- Brings the light of a status lamp on a circuit board up to the top face of a floor-cleaning robot.
- Heights are from the floor, all on one upright axis.
- Board: top face at 56.6. Leave at least 2 mm above it for the lamp.
- Deck: 64.5 to 67, with a hole 3.2 across.
- Top panel: 71.5 to 74, with a hole 3.1 across; the light should end level with its outer face.
- The panel is screwed down on to the deck after this part has been dropped in from above.
- Loads: a fingertip pressing on the end. The top is wiped with a damp cloth.
- 100,000 a year.

The guide has to be clear, tough and quick to fit, so it is one injection moulding in clear PC with no fastener. A collar 4.4 across sits between deck and panel. It is wider than both holes and 4.45 tall in a gap of 4.5, so the panel traps it with 0.05 of play, and a fingertip pushes it on to the deck instead of the lamp.

Above the collar a 3 mm stem fills the panel's hole and ends flush at 74. Below, the stem runs down through the deck to 59, which leaves 2.4 over the board. Both stems taper slightly away from the collar's underside, where the mould parts. The gate is on the collar too, hidden under the panel, so the visible end stays clean.

CAD program (CadQuery, mm):

```python
"""Light guide."""

import cadquery as cq

WALL = 2.5
DECK = 67
TONGUE_TOP = 74
LAMP_D = 3
BOARD_Z = 55
BOARD_T = 1.6

top, collar = TONGUE_TOP, TONGUE_TOP - WALL - 0.05
bottom = BOARD_Z + BOARD_T + 2.4

guide = (
    cq.Workplane("XZ")
    .polyline(
        [
            (0, bottom),
            ((LAMP_D - 0.2) / 2, bottom),
            (LAMP_D / 2, DECK),
            ((LAMP_D + 1.4) / 2, DECK),
            ((LAMP_D + 1.3) / 2, collar),
            (LAMP_D / 2, collar),
            ((LAMP_D - 0.06) / 2, top),
            (0, top),
        ]
    )
    .close()
    .revolve(360, (0, 0, 0), (0, 1, 0))
)

result = guide
```
